Needed at 80,000 a year, this wheel turns freely on a 9.8 mm stainless axle under a pool-floor robot, wet, gritty and often in the sun, and bears up to 125 N when the flooded robot is set down. From the wheel's inner face outward, the axle's journal runs from -1.3 to 29.7 mm, where a 25 mm cap closes it; two flanged bushes, 12 mm outside and 7 long with 1 mm flanges, go in from either end; and a soft tyre 31.5 mm wide, 136.6 mm in its free bore, has a lip at its outer side that reaches in to 132 mm. Three screw heads behind the wheel, 50 to 59 mm from the axis, must stay within reach of a screwdriver.

The journal is 31 mm long and two bush flanges take 2 mm of it. A hub of 28.4 mm leaves 0.3 mm of play at each end. The outer bush carries the most, about 72 N on 10 x 7 mm, or 1 MPa, so the hub needs no metal insert.

The rim is 139.6 mm across, which stretches the tyre by 3 mm, and it steps down to 132 mm at the outer side for the tyre's lip.

Five spokes leave windows about 43 mm wide at a radius of 50 mm, so a driver reaches each screw as the wheel is turned. The spokes are channels under a 2.4 mm face, with walls that draft thins from about 2.4 mm at the face to 1.8 mm at their open edges. That keeps the sections even for moulding, and the open backs let water and grit out. One core forms channels and windows from behind. The face is slightly crowned, with a recess for the cap. ASA stands the sun.

The part in CadQuery (millimetres):

```python
"""Wheel."""

import math

import cadquery as cq

DRAFT = 0.6  # degrees, on bosses, ribs and pockets
GAP = 0.3  # between mouldings
TYRE_W = 32
RIM_R, BARREL_R = 66, 69.8
SPOKES, SPOKE_DEPTH, HUB_RISE = 5, 17, 2.5
WINDOW_CORNER, SPOKE_BLEND = 3, 0.9
CAP_D = 25
TYRE_LIP, BUSH_FLANGE = 3.5, 1
RIM_LEDGE = TYRE_W - TYRE_LIP - 2.2
AXLE_L = 31
HUB_L = AXLE_L - 2 * (BUSH_FLANGE + GAP)
MID_SPOKE = cq.Plane(origin=(0, 0, 0), xDir=(-1, 0, 0), normal=(0, 1, 0))  # keeps the seams clear of the windows


def turned(*profile):
    """A profile of (radius, height) points, revolved."""
    return cq.Workplane(MID_SPOKE).polyline(profile).close().revolve(360, (0, 0, 0), (0, 1, 0))


def spoke_window(grow=0, spread=0):
    """The opening between two spokes, running on past the rim, its sides moved out by spread."""
    tip, half = 17.5 - 1.6 * grow, 48.5 + 1.25 * grow
    run = 80 - tip
    side = math.hypot(run, half)
    x, y = tip - spread * side / half, half + spread * side / run
    outline = cq.Wire.makePolygon([cq.Vector(x, 0), cq.Vector(80, -y), cq.Vector(80, y)], close=True)
    return cq.Sketch().face(outline).vertices("<X").fillet(7 + grow + spread).reset()


def window_mouth(spread=0):
    """The opening at the face, where the corners are round."""
    return (
        spoke_window(-0.3, spread)
        .push([cq.Location(cq.Vector(0, 0, 0), cq.Vector(0, 0, 1), 180)])
        .circle(RIM_R - 3 + spread, mode="i")
        .reset()
        .clean()
        .vertices(">Y or <Y")
        .fillet(WINDOW_CORNER + spread)
        .reset()
    )


def between_spokes(profile, top, depth, taper):
    """A drafted opening, from a height down, repeated round the wheel."""
    spread = -depth * math.tan(math.radians(taper))
    opening = (
        cq.Workplane("XY", origin=(0, 0, top))
        .placeSketch(profile(0), profile(spread).moved(cq.Location((0, 0, -depth))))
        .loft(ruled=True)
        .val()
    )
    openings = [opening.rotate(cq.Vector(0, 0, 0), cq.Vector(0, 0, 1), i * 360 / SPOKES) for i in range(SPOKES)]
    return cq.Workplane(obj=cq.Compound.makeCompound(openings))


def wheel_face(under):
    """The wheel's crowned face, or a surface so far under it, and all behind."""
    return (
        cq.Workplane(MID_SPOKE)
        .moveTo(10, TYRE_W + HUB_RISE - under)
        .threePointArc((40, TYRE_W + 0.7 * HUB_RISE - under), (72, TYRE_W - 0.5 - under))
        .lineTo(72, -2)
        .lineTo(0, -2)
        .lineTo(0, TYRE_W + HUB_RISE - under)
        .close()
        .revolve(360, (0, 0, 0), (0, 1, 0))
    )


def wheel_inside():
    """The ring of room between hub and rim."""
    return turned((8.3, -1), (BARREL_R - 2.2, -1), (BARREL_R - 2.7, RIM_LEDGE), (RIM_R - 2.7, RIM_LEDGE), (RIM_R - 2.9, 40), (8.9, 40))


def wheel_windows():
    top = TYRE_W + HUB_RISE + 1
    return (
        between_spokes(lambda spread: spoke_window(0, spread), top, TYRE_W, -DRAFT)
        .intersect(wheel_inside())
        .intersect(cq.Workplane("XY").box(200, 200, RIM_LEDGE, centered=(True, True, False)))
        .union(between_spokes(window_mouth, top, top - RIM_LEDGE, -1.2))
    )


def make_wheel():
    shoulder = TYRE_W - TYRE_LIP
    channels = between_spokes(  # the spokes are channels
        lambda spread: spoke_window(2.3, spread), TYRE_W + HUB_RISE, SPOKE_DEPTH + HUB_RISE, DRAFT
    )
    room = (
        wheel_inside()
        .intersect(wheel_face(2.4))
        .cut(turned((0, HUB_L - 2.4), (CAP_D / 2 + 2.4, HUB_L - 2.4), (CAP_D / 2 + 2.6, 40), (0, 40)))
        .cut(channels)
        .union(wheel_windows())
    )
    seat = [(6.4, 0), (6, 0.4), (6, 5.4), (5.7, 6.3)]  # for a bush
    bore = [*[(r, HUB_L - z) for r, z in seat], (5.5, HUB_L / 2), *seat[::-1]]
    wheel = (
        turned(*bore, (BARREL_R, 0), (BARREL_R - 0.5, shoulder), (RIM_R, shoulder), (RIM_R - 0.2, 40), (CAP_D / 2 + 0.5, 40), (CAP_D / 2 + GAP, HUB_L))
        .intersect(wheel_face(0))
        .cut(room)
    )
    # every edge of the crowned face, but not its seam, which lies along y = 0
    return (
        wheel.faces()
        .filter(lambda f: f.BoundingBox().zmin > TYRE_W - 1)
        .edges()
        .filter(lambda e: e.BoundingBox().ylen > 0.01)
        .fillet(SPOKE_BLEND)
    )


result = make_wheel()
```
